Behind the window of a breaker panel's steel cover, this part closes the gap round the breakers so that a 12 mm test finger can't reach the clamps. Everything is measured from the window's centre. The window is 344 mm wide and 57 high. The breakers' noses fill 333 x 45 and pass through it; their position differs slightly from panel to panel. With the handles down, their lowest point is 22.8 below centre, and the cover must lift off over them with this part attached. M4 studs stand on the cover's rear at x 0 and ±177.5, 63 above and below centre. It sits close to live equipment indoors, so it must insulate and resist flame. One goes into each of 500 panels a year.

A flat sheet does this job: flame-retardant polycarbonate, 1 mm thick, cut on a steel-rule die. The die is cheap enough for 500 a year, and the outline costs nothing extra.

The opening is 335 x 47, which is 1 mm clear all round the noses when centred. Pushed fully to one side it leaves 2 mm, still far too little for a 12 mm finger. Its lower edge is 23.5 below centre, so the handles pass with 0.7 to spare when it is centred.

So tight an opening has to be set to the breakers. The six holes are 5.5 on M4 studs, which lets the sheet shift 0.75 each way before the nuts are tightened. The outline is 375 x 146, with 10 mm of material from each hole's centre to the edge, and it overlaps the window by at least 14 mm on every side.

CAD program (FreeCAD, mm):

```python
"""Barrier."""

import FreeCAD as App
import Part
from FreeCAD import Vector

BARRIER_HOLE = 5.5
BARRIER_STUD_X, BARRIER_STUD_H = 177.5, 63
BARRIER_W = 375
BARRIER_H = 146
BARRIER_T = 1
BARRIER_R = 4
POLE, AUX_W = 27, 9
BREAKER_W = 4 * POLE
ROW_W = 3 * BREAKER_W + AUX_W
NOSE_H = 45
OPENING_W, OPENING_H = ROW_W + 2, NOSE_H + 2  # in the barrier, which passes over the handles


def rounded_plate(width, height, radius):
    plate = Part.makeBox(width, height, BARRIER_T, Vector(-width / 2, -height / 2, 0))
    corners = [e for e in plate.Edges if abs(e.tangentAt(e.FirstParameter).z) > 0.9]
    return plate.makeFillet(radius, corners)


opening = rounded_plate(OPENING_W, OPENING_H, BARRIER_T / 2)

barrier = rounded_plate(BARRIER_W, BARRIER_H, BARRIER_R).cut(opening)

holes = [
    Part.makeCylinder(BARRIER_HOLE / 2, BARRIER_T, Vector(x, y, 0))
    for x in (-BARRIER_STUD_X, 0, BARRIER_STUD_X)
    for y in (-BARRIER_STUD_H, BARRIER_STUD_H)
]

result = barrier.cut(Part.makeCompound(holes))
Part.show(result)
```
